Each wheel of a small robot has one of these at either end, and between them the pair holds sixteen rollers, each of which turns only against the drag of an O-ring on its rivet. It is also the wheel's white toothed edge, with sixteen teeth.

Measure from the wheel's middle on its axis. The piece glues onto a 57.4 mm drum with four keys, 2.4 mm wide and 1 mm high, whose sloped ends finish 12.6 mm out. The wheel's faces are at ±14.2 mm, with 1 mm of air beyond. Roller axes cross radius 40.1 mm, slanted 40 degrees from the axle. Each roller is 25 mm long, 11.8 mm thick at the middle and 7.8 mm at the ends, and turns on a 2 mm rivet with a 30 mm grip and 3.5 mm heads. The rollers touch the floor at radius 45.8 mm or more, and nothing else may. One rivet end can load this piece with 64 N. The yearly need is 200.

One shape serves both ends of the wheel: turned over, its slanted seats line up with the same rollers. That keeps it to one print file and one drilling jig.

It is printed solid in white ABS, flat face down. The toothed plate is 4.5 mm thick, hollowed to a 0.9 mm face between the outer band and the sleeve that fits the drum. Slots with 0.1 mm clearance take the keys, which stop the rim and set its angle.

Each roller end gets a wedge-shaped tab square to its axis, 2.8 mm thick at the root and 1.4 mm at the top. A 7.6 mm boss on it leaves the roller 0.2 mm of end float. The rivet has 2.3 mm of eye to bear on, so 64 N gives 64 / (2 × 2.3) = 14 MPa. A flat seat squares the rivet's head to the sloped tab. The 2.1 mm holes are drilled, because they run at a slant through the layers.

The part in FreeCAD (millimetres):

```python
"""Rim. Axis z; z = 0 is the wheel's middle, and the flat face looks toward -z."""

import math
import FreeCAD as App
import Part
from FreeCAD import Vector

PUSH = 0.1
SKIN = 0.9  # two beads
WHEEL_W = 28.4
ROLLERS = 16
ROLLER_ORBIT = 40.1
ROLLER_SLANT = 40
ROLLER_D, ROLLER_END_D, ROLLER_L = 11.8, 7.8, 25
CROWN_L, CROWN_DROP = 19, 0.55
ROLLER_FLOAT, ROLLER_GAP = 0.2, 0.5
PIN_GRIP = 30
PIN_HEAD_D = 3.5
PIN_HOLE = 2.1
TOOTH_TIP_R, TOOTH_TIP_ANGLE = 43, 8
TOOTH_ROOT_R, TOOTH_ROOT_ANGLE = 36.5, 12.5
RIM_T = 4.5
RIM_BAND_R = 35.2
TAB_TOP_T, TAB_ROOT_T, TAB_RISE, TAB_DROP, TAB_REACH = 1.4, 2.8, 3.6, 5, 4.2
TAB_TIP_R, TAB_BOSS_D, TAB_BOSS_H = 43.6, 7.6, 0.6
DRUM_D = 57.4
DRUM_KEYS, DRUM_KEY_W, DRUM_KEY_H, DRUM_KEY_END = 4, 2.4, 1, 12.6
Z = Vector(0, 0, 1)
ROLLER_SEAT = App.Placement(Vector(ROLLER_ORBIT, 0, 0), App.Rotation(Vector(1, 0, 0), ROLLER_SLANT))


def polar(r, angle):
    return r * math.cos(math.radians(angle)), r * math.sin(math.radians(angle))


def prism(points, direction):
    return Part.Face(Part.makePolygon(points + points[:1])).extrude(direction)


def drum_keys(grow=0):
    """Keys on the drum: their sloped ends stop the rims, and they set the offset of the teeth."""
    r = DRUM_D / 2
    top = DRUM_KEY_H + grow
    y = DRUM_KEY_W / 2 + grow
    key = prism([Vector(r - 0.4, -y, -DRUM_KEY_END - 0.4),
                 Vector(r + top, -y, -DRUM_KEY_END + top),
                 Vector(r + top, -y, DRUM_KEY_END - top),
                 Vector(r - 0.4, -y, DRUM_KEY_END + 0.4)], Vector(0, 2 * y, 0))
    return [key.rotated(Vector(), Z, k * 360 / DRUM_KEYS) for k in range(DRUM_KEYS)]


def barrel(grow=0):
    """The roller's outer shape, on the z axis."""
    r, end_r, half = ROLLER_D / 2 + grow, ROLLER_END_D / 2 + grow, ROLLER_L / 2
    crown_r = ((CROWN_L / 2) ** 2 + CROWN_DROP ** 2) / (2 * CROWN_DROP)
    shoulder = Vector(r - CROWN_DROP, 0, CROWN_L / 2)
    end = Vector(end_r, 0, half)
    # The end arcs leave the crown at a tangent
    tangent = Vector(-CROWN_L / 2, 0, crown_r - CROWN_DROP).normalize()
    length = (end - shoulder).Length
    chord = (end - shoulder).normalize()
    middle = shoulder + (tangent + chord) * (length / (2 * (1 + tangent.dot(chord))))

    def low(p):
        return Vector(p.x, p.y, -p.z)

    wire = Part.Wire([
        Part.makeLine(Vector(0, 0, -half), low(end)),
        Part.Arc(low(end), low(middle), low(shoulder)).toShape(),
        Part.Arc(low(shoulder), Vector(r, 0, 0), shoulder).toShape(),
        Part.Arc(shoulder, middle, end).toShape(),
        Part.makeLine(end, Vector(0, 0, half)),
        Part.makeLine(Vector(0, 0, half), Vector(0, 0, -half)),
    ])
    return Part.Face(wire).revolve(Vector(), Z, 360)


TAB_FACE = ROLLER_L / 2 + ROLLER_FLOAT + TAB_BOSS_H

face, step = -WHEEL_W / 2, 360 / ROLLERS
seats = [App.Placement(Vector(), App.Rotation(Z, k * step)) * ROLLER_SEAT for k in range(ROLLERS)]


def at_seats(shape):
    return [shape.transformed(seat.toMatrix()) for seat in seats]


# One wedge-shaped tab, square to its roller
tab = prism([Vector(TAB_RISE, TAB_REACH, -TAB_FACE),
             Vector(-TAB_DROP, TAB_REACH, -TAB_FACE),
             Vector(-TAB_DROP, TAB_REACH, -TAB_FACE - TAB_ROOT_T),
             Vector(TAB_RISE, TAB_REACH, -TAB_FACE - TAB_TOP_T)], Vector(0, -3 * TAB_REACH, 0))
tab = tab.transformed(ROLLER_SEAT.toMatrix())
tab = tab.common(Part.makeCylinder(TAB_TIP_R, WHEEL_W, Vector(0, 0, face)))

# The room that one roller turns in
room = barrel(ROLLER_GAP).fuse(
    Part.makeCylinder(ROLLER_END_D / 2 + ROLLER_GAP, ROLLER_FLOAT, Vector(0, 0, -ROLLER_L / 2 - ROLLER_FLOAT))
).removeSplitter()

teeth = [Vector(*polar(r, a + k * step), face) for k in range(ROLLERS)
         for r, a in ((TOOTH_TIP_R, TOOTH_TIP_ANGLE), (TOOTH_ROOT_R, TOOTH_ROOT_ANGLE))]
rim = prism(teeth, Vector(0, 0, RIM_T))
floor = Vector(0, 0, face + SKIN)
groove = Part.makeCylinder(RIM_BAND_R, RIM_T, floor).cut(
    Part.makeCylinder(DRUM_D / 2 + PUSH + SKIN, RIM_T, floor))
rim = rim.cut(groove)
rim = rim.cut(at_seats(room))
rim = rim.multiFuse([tab.rotated(Vector(), Z, k * step) for k in range(ROLLERS)]).removeSplitter()

boss_top = -TAB_FACE + TAB_BOSS_H
boss = Part.makeCylinder(TAB_BOSS_D / 2, TAB_BOSS_H + 0.4, Vector(0, 0, boss_top - TAB_BOSS_H - 0.4))
rim = rim.multiFuse(at_seats(boss)).removeSplitter()
hole = Part.makeCylinder(PIN_HOLE / 2, 2 * TAB_ROOT_T, Vector(0, 0, boss_top), Vector(0, 0, -1))
rim = rim.cut(at_seats(hole))

# Square seats for the rivets' heads
head = Part.makeCylinder(PIN_HEAD_D / 2 + PUSH, 2 * TAB_ROOT_T, Vector(0, 0, -PIN_GRIP / 2 - 2 * TAB_ROOT_T))
rim = rim.cut(at_seats(head))

rim = rim.cut(Part.makeCylinder(DRUM_D / 2 + PUSH, 2 * WHEEL_W, Vector(0, 0, -WHEEL_W)))
rim = rim.cut(drum_keys(PUSH))

result = rim.removeSplitter()
Part.show(result)
```
